Each of the eight suction cups on a plate gripper hangs on a sliding member that also carries its vacuum. Please design that member, 1,600 a year. Heights are from the underside of its bracket.

- A sintered bush, 20 mm bore, runs from +4 to +24 mm. The member hangs on its flange, 32 mm across, at +24.
- Below the bush, from 0 to +3.5 mm, the bracket has a slot of 20.4 x 18.2 mm.
- A spring, 27 mm outside and 23 inside, pushes it down from 0. It is 50 mm long when fitted.
- The cup has a G3/8 male thread, 9.5 mm long, and seats at -63 mm on a 21 mm sealing ring. The plate lies at -95 mm.
- A hose elbow with a G1/8 male thread goes on top.

It must slide up 20 mm and stop, and must not turn. At worst it holds 510 N down and 470 N sideways at the plate. Oil and scale are everywhere.

Vacuum passes through the middle, so I drill an 8 mm bore right through, with G3/8 at the foot and G1/8 on top. Stainless 303 turns easily and won't rust in the bush.

The sliding part is 19.96 mm. Two flats, 18 mm apart, run in the bracket's slot and stop it from turning, with 0.2 mm of play. They also take a spanner. At -20 mm the stem steps up to a full 22 mm. That is too wide for the slot and ends the stroke. The foot is 28 mm across: the spring stands on it, and the cup's sealing ring has a flat face below.

Above the bush an M16 x 1.5 thread takes a lock nut, which hangs on the flange.

The side force acts 99 mm below the bush: 470 × 99 = 46.5 N m. Across the flats the section modulus is about 730 mm³, so the stem bears 64 MPa, well within what 303 stands.

CAD program (FreeCAD, mm):

```python
"""Cup stem. z = 0 lies 12 mm above the underside of the bracket."""

import math
import FreeCAD as App
import Part
from FreeCAD import Vector

UP = Vector(0, 0, 1)
DOWN = Vector(0, 0, -1)
G18 = (9.73, 0.907)
G38 = (16.66, 1.337)
LEAD_IN = 0.5
SLIP = 0.04  # play in the bush, off the stem

CENTRE_PLATE_T = 12
BRACKET_T = 21
STEM_D = 20
STEM_STROKE = 20
STEM_FOOT = (-75, -62)
STEM_TOP = 34
STEM_BUSH_FLANGE = (32, 3)
STEM_FLATS = 18


def revolved(corners):
    """A solid of revolution from corners (radius, z)."""
    points = [Vector(r, 0, z) for r, z in corners]
    half = Part.Face(Part.makePolygon(points + points[:1]))
    return half.revolve(Vector(0, 0, 0), UP, 360)


def core_size(d, pitch):
    return round(d - pitch + 0.001, 1)


def tapped(at, along, d, thread, pitch):
    """What drill and tap take out; threads are plain, at their major diameter."""
    r = core_size(d, pitch) / 2
    depth = thread + math.ceil(3 * pitch)
    core = Part.makeCylinder(r, depth, at, along)
    tip = Part.makeCone(r, 0, 0.6 * r, at + along * depth, along)
    return core.fuse([tip, Part.makeCylinder(d / 2, thread, at, along)])


BRACKET_TOP = BRACKET_T - CENTRE_PLATE_T
STEM_STOP, STEM_SHOULDER = -CENTRE_PLATE_T - STEM_STROKE, BRACKET_TOP + STEM_BUSH_FLANGE[1]
STEM_THREAD, STEM_RELIEF = (16, 1.5), 13.6
STEM_R = (STEM_D - SLIP) / 2

stem = revolved([
    (4, STEM_FOOT[0]),
    (14 - LEAD_IN, STEM_FOOT[0]),
    (14, STEM_FOOT[0] + LEAD_IN),
    (14, STEM_FOOT[1] - LEAD_IN),
    (14 - LEAD_IN, STEM_FOOT[1]),
    (11, STEM_FOOT[1]),
    (11, STEM_STOP),
    (STEM_R, STEM_STOP),
    (STEM_R, STEM_SHOULDER - LEAD_IN),
    (STEM_R - LEAD_IN, STEM_SHOULDER),
    (STEM_RELIEF / 2, STEM_SHOULDER),
    (STEM_RELIEF / 2, STEM_SHOULDER + 3),
    (STEM_THREAD[0] / 2, STEM_SHOULDER + 3),
    (STEM_THREAD[0] / 2, STEM_TOP - LEAD_IN),
    (STEM_THREAD[0] / 2 - LEAD_IN, STEM_TOP),
    (4, STEM_TOP),
])

STEM_HOLES = [
    tapped(Vector(0, 0, STEM_FOOT[0]), UP, G38[0], 12, G38[1]),
    tapped(Vector(0, 0, STEM_TOP), DOWN, G18[0], 8, G18[1]),
]
for hole in STEM_HOLES:
    stem = stem.cut(hole)

for y in (STEM_FLATS / 2, -STEM_FLATS / 2 - STEM_D):
    stem = stem.cut(Part.makeBox(STEM_D, STEM_D, STEM_SHOULDER - STEM_STOP, Vector(-STEM_D / 2, y, STEM_STOP)))

result = stem.removeSplitter()
Part.show(result)
```
